The last spur gear before the reducer that turns a robot arm on its base. It brings the drive onto the reducer's hollow input shaft.

- Input shaft: 54 mm outside, 44 mm bore. It stands 22 mm out of the reducer's face, which is the datum.
- Mating gear: module 2, 61 teeth, 20 mm wide, from 2 to 22 mm above the datum, at 106 mm centre distance.
- A fixed boss lies 25 mm above the datum.
- Peak torque 101 N m, in both directions; speed up to 2,010 rpm.
- Cables pass through the shaft, so its bore must stay free.
- Oil bath. 400 a year.

At 106 mm from a 61-tooth gear, module 2 gives 45 teeth. The wheel is as wide as its mate, 20 mm, and stands 2 mm off the reducer, which leaves 3 mm under the boss.

With so little height there is no room for a hub or a clamping ring, and a keyway would weaken a shaft with only 5 mm of wall. So the wheel is a plain ring pressed on, its bore 0.085 mm under the shaft. That gives about 45 MPa of pressure. With friction of 0.12 it holds some 470 N m, more than four times the peak.

It is turned and hobbed from 16MnCr5 and case-hardened. The bore is ground afterwards, because hardening distorts it by more than the press fit can stand. The teeth are 0.1 mm thin for backlash.

CAD program (FreeCAD, mm):

```python
"""Axis 1 wheel. Its face toward the reducer is z = 0, 2 mm above the datum; z points away from the reducer."""

import math

import FreeCAD as App
import Part
from FreeCAD import Vector

Z = Vector(0, 0, 1)
LEAD_IN = 0.5  # chamfer on seats and shaft ends
SHRINK = 0.085  # interference
SUN_D = 54
MODULE = 2
TEETH = 45
WIDTH = 20
THINNING = 0.05  # of each tooth, in modules
RADIUS = MODULE * TEETH / 2


def polar(radius, angle):
    return Vector(radius * math.cos(math.radians(angle)), radius * math.sin(math.radians(angle)), 0)


def flank_angle(module, teeth, radius, backlash):
    """Half the angle of an involute tooth at that radius, in degrees."""
    pitch, pressure = module * teeth / 2, math.radians(20)
    roll = math.acos(min(1, pitch * math.cos(pressure) / radius))
    return math.degrees((math.pi * module / 2 - backlash) / (2 * pitch) + math.tan(pressure) - pressure - math.tan(roll) + roll)


def tooth_outline():
    root, tip = RADIUS - 1.25 * MODULE, RADIUS + 1.05 * MODULE
    radii = [root, (root + tip) / 2, tip]
    half = [flank_angle(MODULE, TEETH, r, THINNING * MODULE) for r in radii]
    step, edges = 360 / TEETH, []
    for k in range(TEETH):
        rise = [polar(r, k * step - a) for r, a in zip(radii, half)]
        fall = [polar(r, k * step + a) for r, a in zip(radii, half)]
        edges += [
            Part.Arc(*rise).toShape(),
            Part.LineSegment(rise[2], fall[2]).toShape(),
            Part.Arc(*fall[::-1]).toShape(),
            Part.LineSegment(fall[0], polar(root, (k + 1) * step - half[0])).toShape(),
        ]
    return Part.Wire(edges)


# The blank, turned half a tooth so that its seam lies in a gap
blank = Part.makeCylinder(RADIUS + MODULE, WIDTH)
blank = blank.cut(Part.makeCylinder((SUN_D - SHRINK) / 2, WIDTH)).Solids[0]
blank = blank.makeChamfer(LEAD_IN, [e for e in blank.Edges if isinstance(e.Curve, Part.Circle)])
blank.rotate(Vector(0, 0, 0), Z, 180 / TEETH)

teeth = Part.Face(tooth_outline()).extrude(Z * WIDTH)

result = blank.common(teeth)
Part.show(result)
```
